Design the cover for the right flank of a street robot's base, 60 a year. It is seen close up, gets knocked, and stands in sun and rain.

x is from the centre plane, y forward of the wheel axis, z from the ground. The panel runs from z = 35 to 361. The end covers beside it stop on arcs: at y = -215 and +234 at mid height, drawing in to about -175 and +194 at the top.

Centred on y = 0, z = 188 sits a light ring, 193 outside and 10 high, standing on x = 236. A trim disc inside it takes three screws on a 50 mm radius, the first straight up; the ring's lead passes 75 above the centre. A laser scanner, its head between z = 175 and 198, needs a slot ahead of y = 110, from z = 160 to 204 at the skin. A charging recess, 40 x 32 at y = -128, z = 334, needs an opening with a flap of its own. The wheel hub reaches x = 229. Four printed blocks, bonded to the panel's flat inside, take the screws that hold it: two stand on a plate at z = 103, at y = -150 and 162, and two hang under the deck at z = 355, at y = -45 and 162.

This is a large shallow tray with soft relief, and at 60 a year it suits vacuum forming: a plug costs little beside an injection mould. I take 3 mm ASA, which keeps its colour in the sun.

The face is at x = 235, so its inside stays 3 mm off the hub. Its edge turns in by 12 mm, which stiffens the panel and hides the cut. That rim slopes 3 mm over its depth, about 14 degrees, so the panel leaves the plug freely.

Round the light, a cone from about 273 to 209 mm rises 8 mm. The ring sits in a well inside it, whose sloped wall leaves about 0.9 mm of play at the ring's foot. The well's floor has three 4.5 mm holes for the disc and one of 8 for the lead.

The scanner's slot is formed as a trough with a bevelled lower lip, which runs out into the well. The charging opening is routed afterwards and takes the whole upper rear corner, down to z = 314, so the flap needs no thin strip of panel above it.

CAD program (FreeCAD, mm):

```python
"""Right side panel."""

import math
import FreeCAD as App
import Part
from FreeCAD import Vector

SKIRT = 35
RIM_Z = 362
FLANK = 235
PANEL_X = 223
WALL = 3
COVER_TOP = RIM_Z - 1
SLOT_Z0, SLOT_Z1, SLOT_Y = 160, 204, 110  # scanner slot at the skin
LIP_IN, LIP_UP = 12, 10  # its bevelled lower lip
PANEL_BACK = ((-187.5, SKIRT), (-213, 190), (-173.5, COVER_TOP))  # arcs that end the panel, just short of the end covers' inner edges: y, z
PANEL_FRONT = ((208, SKIRT), (231.5, 180), (192, COVER_TOP))
PANEL_DRAFT, PANEL_EDGE, PANEL_CORNER = 3, 2, 12
DISC_Z, DISC_D, RING_D, CONE_D, CONE_TOP_D, CONE_H = 188, 175, 193, 272, 208, 8
WELL_X = 236
DISC_BOLTS = 50
LIGHT_LEAD_R = 75
HATCH = ((-70, 376), (-88, 314), (-215, 314), (-215, 376))  # flap over the charging socket: y, z
HATCH_R = 24
CLEAR = {3: 3.4, 4: 4.5, 5: 5.5, 6: 6.6, 10: 11}  # clearance holes


def polygon(points):
    return Part.Face(Part.makePolygon(points + points[:1]))


def polar(r, count, first=0):
    return [(r * math.cos(a := math.radians(first + 360 * k / count)), r * math.sin(a)) for k in range(count)]


def panel_outline(x, inset):
    r = PANEL_CORNER - inset
    arcs = []
    # up the front, then down the back
    for first, middle, last, out in ((*PANEL_FRONT, 1), (*PANEL_BACK[::-1], -1)):
        circle = Part.Circle(Vector(x, *first), Vector(x, *middle), Vector(x, *last))
        c, radius = circle.Center, circle.Radius
        corners = []
        for z, flat in ((first[1] + out * PANEL_CORNER, Vector(0, 0, -out)), (last[1] - out * PANEL_CORNER, Vector(0, 0, out))):
            y = c.y + out * math.sqrt((radius - PANEL_CORNER) ** 2 - (z - c.z) ** 2)
            centre = Vector(x, y, z)
            radial = (centre - c).normalize()
            corners.append([centre + d * r for d in (flat, (flat + radial).normalize(), radial)])
        start, end = corners
        arcs += [
            Part.Arc(*start),
            Part.Arc(start[2], c + Vector(0, out * (radius - inset), 0), end[2]),
            Part.Arc(*end[::-1]),
        ]
    top = Part.LineSegment(arcs[2].EndPoint, arcs[3].StartPoint)
    bottom = Part.LineSegment(arcs[5].EndPoint, arcs[0].StartPoint)
    return Part.Wire([g.toShape() for g in arcs[:3] + [top] + arcs[3:] + [bottom]])


def panel_core():
    """The inside of the right side panel: tray, cone, the light ring's well and the trough of the scanner slot."""
    root, face, top = PANEL_X - 6, FLANK - WALL, FLANK + CONE_H - WALL
    slope, lip, well = PANEL_DRAFT / (FLANK - PANEL_X), LIP_UP / LIP_IN, RING_D / 2 + 0.5 + WALL

    tray = Part.makeLoft([panel_outline(x, (x - PANEL_X) * slope + WALL) for x in (root, face)], True, True)
    tray = tray.makeFillet(PANEL_EDGE, [e for e in tray.Edges if e.CenterOfMass.x > face - 0.01])

    profile = [(face, 0), (WELL_X - WALL, 0), (WELL_X - WALL, well), (top, well + 1), (top, CONE_TOP_D / 2), (face, CONE_D / 2)]
    cone = polygon([Vector(x, y, DISC_Z) for x, y in profile]).revolve(Vector(0, 0, DISC_Z), Vector(1, 0, 0), 360)
    core = tray.fuse(cone).removeSplitter()

    def low(x):
        return SLOT_Z0 - WALL * math.hypot(1, lip) + (FLANK - x) * lip

    profile = [(top + 1, low(top + 1)), (top + 1, SLOT_Z1 + WALL + 0.5), (root - 1, SLOT_Z1 + WALL - 1.5), (root - 1, low(root - 1))]
    y0 = SLOT_Y - WALL - 150
    trough = polygon([Vector(x, y0, z) for x, z in profile]).extrude(Vector(0, 300, 0))

    inner = Part.makeBox(top + 2 - (WELL_X - WALL), SLOT_Y - DISC_D / 2, RIM_Z - SKIRT, Vector(WELL_X - WALL, DISC_D / 2, SKIRT))
    core = core.cut(trough.common(inner)).removeSplitter()  # it runs out into the well

    # the trough's end wall leans by 1 in 10
    x0, x1, y1 = root - 5, top + 5, y0 + 310
    end = SLOT_Y - WALL + 0.5
    outer = polygon([
        Vector(x0, end - 0.1 * (x0 - top), 0),
        Vector(x1, end - 0.1 * (x1 - top), 0),
        Vector(x1, y1, 0),
        Vector(x0, y1, 0),
    ]).extrude(Vector(0, 0, 400))
    core = core.cut(trough.common(outer)).removeSplitter()
    return core.Solids[0]


def panel_skin():
    """The right side panel before it is routed."""
    core = panel_core()
    skin = core.makeOffsetShape(WALL, 0.0001, inter=True, join=0).cut(core)
    return skin.common(Part.makeBox(50, 600, 500, Vector(PANEL_X, -300, -50)))


def hatch():
    block = polygon([Vector(PANEL_X - 5, y, z) for y, z in HATCH]).extrude(Vector(25, 0, 0))
    y, z = HATCH[1]
    corner = [e for e in block.Edges if math.hypot(e.CenterOfMass.y - y, e.CenterOfMass.z - z) < 0.01]
    return block.makeFillet(HATCH_R, corner)


DISC_SCREWS = polar(DISC_BOLTS, 3, 90)
WELL_HOLES = ([(y, DISC_Z + z) for y, z in DISC_SCREWS], CLEAR[4]), ([(0, DISC_Z + LIGHT_LEAD_R)], 8)

panel = panel_skin()
for points, d in WELL_HOLES:
    for y, z in points:
        panel = panel.cut(Part.makeCylinder(d / 2, 6, Vector(WELL_X - 5, y, z), Vector(1, 0, 0)))
panel = panel.cut(hatch())

result = panel
Part.show(result)
```
